Museum floors are smooth, and a 10 kg robot has to grip them on two driven wheels. It often turns on the spot.

- Rim: 134 diameter, 20 wide, with a V groove round its middle, 6 wide and 1.5 deep.
- Rolling diameter 152, which sets the robot's ride height.
- Each tyre carries about 30 N, or 190 N when someone steps on the middle of the robot.
- Peak torque is 1.5 N m, so 20 N at the tread.
- It must neither creep sideways off the rim nor turn on it.
- 800 a year.

20 N of traction on 30 N of load needs a friction of about 0.66, so the tyre is soft natural rubber. It is pressed and cured in a two-part mould.

The tread is an arc from edge to edge, 9.25 thick at the crown and 2.5 at the sides. On a hard floor only a narrow band touches, which scrubs less as the robot turns on the spot. The mould parts at the crown, the largest diameter, so both halves draw freely.

The bore is 133.5, half a millimetre under the rim, so the tyre goes on stretched, and it is glued. A V ridge inside, 6 wide and 1.5 high, sits in the rim's groove and keeps the tyre from walking sideways.

The part in build123d (millimetres):

```python
"""Tyre."""

from build123d import *

WHEEL_D = 152
WHEEL_W = 20
RIM_D = 134
RIM_GROOVE = (3, 1.5)
TYRE_STRETCH = 0.5

half, seat = WHEEL_W / 2, (RIM_D - TYRE_STRETCH) / 2
with BuildPart() as tyre:
    with BuildSketch(Plane.XZ):
        with BuildLine():
            Polyline((seat + 2.5, half), (seat, half), (seat, RIM_GROOVE[0]), (seat - RIM_GROOVE[1], 0), (seat, -RIM_GROOVE[0]), (seat, -half), (seat + 2.5, -half))
            ThreePointArc((seat + 2.5, -half), (WHEEL_D / 2, 0), (seat + 2.5, half))
        make_face()
    revolve(axis=Axis.Z)

result = tyre.part
```
